- Props the front edge of a pump shelf on the floor tray of a cabinet, and guides cables past it.
- Datum: tray surface, front face of the shelf, middle of the shelf (mm).
- Shelf: 170 wide, M5 threads in its front face at x = ±65, height 184.5. The face is flat up to 194.5, where a bend begins.
- Tray: M5 threads at x = ±65, 15 in front of the shelf's face, screwed from above.
- Power supply on the tray: begins at x = 87.
- A 5 mm wire bundle climbs at x = −74.5 and is tied at heights 56.5 and 156.5.
- Two cable saddles on the front, each with an M4 screw: at (63.5, 131.5) and (−36.5, 79.5).
- Load: up to 250 N down, and 100 N sideways acting 371.5 above the tray. The shelf's rear fixing takes forces to front and rear.
- Dry and out of sight. Quantity: 300 a year.

With 250 N to carry, a plain bent sheet will do. Taken as hinged at both ends, 170 × 2.5 mm of steel over 184.5 mm buckles at π² × 210,000 × 221/184.5² = 13 kN, so the leg needs no side folds. Sideways pull acts in the plane of the sheet, where it is stiff. One bend makes the foot.

The foot is 24 mm deep and points forward, clear of the shelf, where a key reaches its two screws from above. The upright is 194.5 mm high and ends where the shelf's bend begins, so the two faces lie flat together.

At 170 mm the leg is as wide as the shelf. That leaves 2 mm to the power supply and 5 mm of steel outside the slots for the wire bundle. The saddles get two holes for pressed-in M4 nuts.

It is lasered from DC01 and zinc plated, which keeps off rust where no paint is seen.

CAD program (OpenSCAD, mm):

```openscad
// Shelf leg, lying on its back: x from the middle of the shelf, y up from the tray, z forward from the shelf's face.

$fn = 96;

BOTTOM = 15;
SHEET = 1.5;
TRAY_T = 2;
FOLD = 24;
TURBO_X = -45.5;
INLET_Z = 390;
FLOOR = BOTTOM + SHEET + TRAY_T;
SHELF = [170, 180];
SHELF_T = 2.5;
SHELF_PITCH = 130;
SHELF_IN = 15;
FLANGE_Z = 130;
BASE_Z = -42;
SHELF_Z = INLET_Z - FLANGE_Z + BASE_Z;
RISER_X = -120;
RISER_TIES = [[RISER_X, 75, 90], [RISER_X, 175, 90]];  // ties of the wire bundle: x and height in the cabinet, heading of the wires
LEG_TIES = [[18, 160, 0], [-92, 98, 90]];  // saddles hold the turbo's cable off the leg's edge
REACH = 10;
TIE_SLOT = [6, 3];
TIE_PITCH = 8;
CLEAR = 5.5;   // M5
CLINCH = 5.4;  // M4

SHELF_X = [for (s = [-1, 1]) s * SHELF_PITCH / 2];

high = SHELF_Z - FLOOR;
eps = 0.01;

function arc(c, r, from, to, steps = 24) =
    [for (i = [0:steps]) let (a = from + (to - from) * i / steps) c + r * [cos(a), sin(a)]];

// Section of a bent sheet, with its outer corner at the origin.
module folded(length, height, t, r) {
    c = [r + t, r + t];
    polygon(concat(
        [[length, 0], [length, t]],
        arc(c, r, 270, 180),
        [[t, height], [0, height]],
        arc(c, r + t, 180, 270)
    ));
}

module headed(holds) {
    for (h = holds)
        translate([h[0], h[1], 0])
            rotate(h[2])
                children();
}

module hole(d, t) {
    translate([0, 0, -eps])
        cylinder(d = d, h = t + 2 * eps);
}

module tie_slots(t) {
    for (y = [-1, 1] * TIE_PITCH / 2)
        translate([0, y, -eps])
            linear_extrude(t + 2 * eps)
                hull()
                    for (x = [-1, 1] * (TIE_SLOT[0] - TIE_SLOT[1]) / 2)
                        translate([x, 0])
                            circle(d = TIE_SLOT[1]);
}

difference() {
    rotate([90, 0, 90])
        linear_extrude(SHELF[0], center = true)
            folded(high - 2 * SHELF_T, FOLD, SHELF_T, SHELF_T);

    for (x = SHELF_X) {
        translate([x, high - SHELF_IN, 0])
            hole(CLEAR, SHELF_T);
        translate([x, 0, SHELF_IN])
            rotate([-90, 0, 0])
                hole(CLEAR, SHELF_T);
    }

    translate([-TURBO_X, -FLOOR, 0]) {
        headed(RISER_TIES)
            tie_slots(SHELF_T);
        headed(LEG_TIES)
            translate([0, -REACH, 0])
                hole(CLINCH, SHELF_T);
    }
}
```
